- Closes the round service opening of a wheel gearbox and carries the oil drain.
- Datum: the housing's machined face, upright, centred on the axle.
- Opening: 144 mm bore, turned 10 mm deep, in a 176 mm face. Eight M6 x 16 screws on a 160 mm circle, the first at 22.5 degrees, need about 8.5 mm of thread in the housing.
- A 0.5 mm paper gasket lies between.
- Inside, the turning shaft's end stops 7.5 mm short of the face.
- Drain: M14 x 1.5 plug, 12 mm long, on a 1.5 mm sealing ring, as low as practical.
- Outside: the face is 120 mm from the steering axis, and nothing may pass 200 mm from that axis. The cover's edge must stay 93 mm or less below the axle.
- Oil inside, which stands about 142 mm above the axle and so covers the whole opening; knocks and dust outside. 400 needed yearly.

The cover sees no gear load, only knocks and oil. Sand-cast grey iron is robust and needs a simple pattern. The inside stays as cast; only the outside, the joint and the spigot are turned.

A flange 7 mm thick plus the gasket leaves the M6 x 16 screws 8.5 mm of thread in the housing. The 143.9 mm spigot enters 3.5 mm past the gasket and centres the cover.

The middle stands out to 13 mm. That thickness takes the drain plug, which enters 10.5 mm, without a separate boss. In the centre, where no thread is needed, the inside is hollowed by 5 mm. This leaves 8 mm of wall and more room for the shaft's end.

The drain sits 57 mm below the axle, just inside the spigot. Its lower edge is at 64 mm and the bore's at 72 mm, so a little old oil stays behind.

CAD program (CadQuery, mm):

```python
"""Side cover, lying flat: z = 0 is its joint face, a gasket's 0.5 mm outside the housing's face; +Z points outward and +Y down, toward the drain."""

import cadquery as cq

WIDE_PILOT = 0.1  # how much smaller the spigot is than its bore, on diameter
LEAD = 0.5  # lead-in chamfer
CLEAR = {3: 3.4, 5: 5.5, 6: 6.6, 8: 9, 12: 13, 16: 17}  # clearance holes
PLUG_THREAD = 14
COVER_D = 176
COVER_BORE = 144
COVER_SEAT = 5
COVER_PCD = 160
COVER_SCREWS = 8
COVER_T, COVER_DOME, COVER_DOME_D, COVER_PLUG_R = 7, 13, 140, 57


def round_edge(body, diameter, radius):
    """Fillet the circular edge of this diameter."""
    return body.edges("%CIRCLE").filter(lambda e: abs(e.radius() - diameter / 2) < 1e-3).fillet(radius)


# Half the section, from corners (diameter, z)
SPIGOT_D = COVER_BORE - WIDE_PILOT
SIDE_COVER = [
    (0, 5), (80, 5), (92, 0), (COVER_BORE - 10, 0), (COVER_BORE - 9, -COVER_SEAT + 1),
    (SPIGOT_D - 2 * LEAD, -COVER_SEAT + 1), (SPIGOT_D, -COVER_SEAT + 1 + LEAD), (SPIGOT_D, 0),
    (COVER_D - 2 * LEAD, 0), (COVER_D, LEAD),
    (COVER_D, COVER_T - 1), (COVER_D - 2, COVER_T),
    (COVER_DOME_D + 6, COVER_T), (COVER_DOME_D, COVER_DOME), (0, COVER_DOME),
]
DRAIN = (0, COVER_PLUG_R)

cover = (
    cq.Workplane("XZ")
    .polyline([(d / 2, z) for d, z in SIDE_COVER])
    .close()
    .revolve(360, (0, 0), (0, 1))
)
cover = round_edge(cover, COVER_BORE - 10, 2)
cover = round_edge(cover, COVER_DOME_D + 6, 1)
cover = round_edge(cover, COVER_DOME_D, 2)

cover = (
    cover.copyWorkplane(cq.Workplane("XY", origin=(0, 0, COVER_DOME)))
    .polarArray(COVER_PCD / 2, 180 / COVER_SCREWS, 360, COVER_SCREWS)
    .hole(CLEAR[6])
    .pushPoints([DRAIN])
    .hole(PLUG_THREAD)
)

result = cover
```
